Beginners will ride this skateboard wheel over concrete and asphalt, and 200,000 are needed a year at a low price. It holds two 8 x 22 x 7 mm bearings, 10 mm apart about its middle, with a spacer of 11 mm diameter between their 12.5 mm inner rings. On the inner side, the truck's end face is 12.8 mm from the wheel's middle, and the truck stays within a 19 mm circle for the next 5 mm. The truck's lowest face is 16.3 mm below the axle and must clear the road by at least 8 mm. The deck is 53.5 mm above the axle and has to lean 15 degrees without touching. The wheel carries 250 N standing and 1.5 kN in a landing.

Clearing the road by 8 mm needs a radius of at least 24.3 mm, and every millimetre more takes lean from the deck. I choose 52 mm diameter, which leaves 9.7 mm under the truck.

The wheel is solid polyurethane, 92 Shore A, cast without a core. That saves a second moulding on each of 200,000 wheels. The seats are 21.7 mm, so the material itself grips the bearings by 0.3 mm.

A 10 mm web between the seats sets the bearings' spacing. Its 15 mm hole clears the spacer and the inner rings, so only the outer rings touch the wheel.

The wheel is 36 mm wide with a flat 20 mm tread, and rounded shoulders run down to 34 mm faces. The mouths are rounded 3 mm, which guides the bearings in; the 21.7 mm bore leaves room for the truck's end. After curing, the tread is turned true from the bearing seats, which also removes the mould's seam.

The model, in OpenSCAD:

```openscad
// Wheel. Cast polyurethane, without a core.

$fn = 96;

WHEEL_D = 52;
WHEEL_W = 36;
TREAD_W = 20;
FACE_D = 34;
MOUTH_R = 3;
BEARING_D = 22;
WEB_W = 10;
WEB_HOLE = 15;
INTERFERENCE = 0.3;  // of the bearings in the wheel

seat = (BEARING_D - INTERFERENCE) / 2;
web = WEB_W / 2;
face = WHEEL_W / 2;

// The shoulder leaves the face tangentially and ends at the tread.
shoulder_w = (WHEEL_D - FACE_D) / 2;
shoulder_h = face - TREAD_W / 2;
shoulder_r = (shoulder_w ^ 2 + shoulder_h ^ 2) / (2 * shoulder_h);
shoulder_end = atan2(shoulder_r - shoulder_h, shoulder_w);

function arc(centre, r, from, to, steps = $fn / 4) = [
    for (i = [0 : steps])
        let (a = from + (to - from) * i / steps)
        centre + r * [cos(a), sin(a)]
];

upper = concat(
    [[WEB_HOLE / 2, web], [seat, web]],
    arc([seat + MOUTH_R, face - MOUTH_R], MOUTH_R, 180, 90),
    arc([FACE_D / 2, face - shoulder_r], shoulder_r, 90, shoulder_end)
);
lower = [for (i = [len(upper) - 1 : -1 : 0]) [upper[i].x, -upper[i].y]];

module wheel() {
    rotate_extrude()
        polygon(concat(upper, lower));
}

wheel();
```
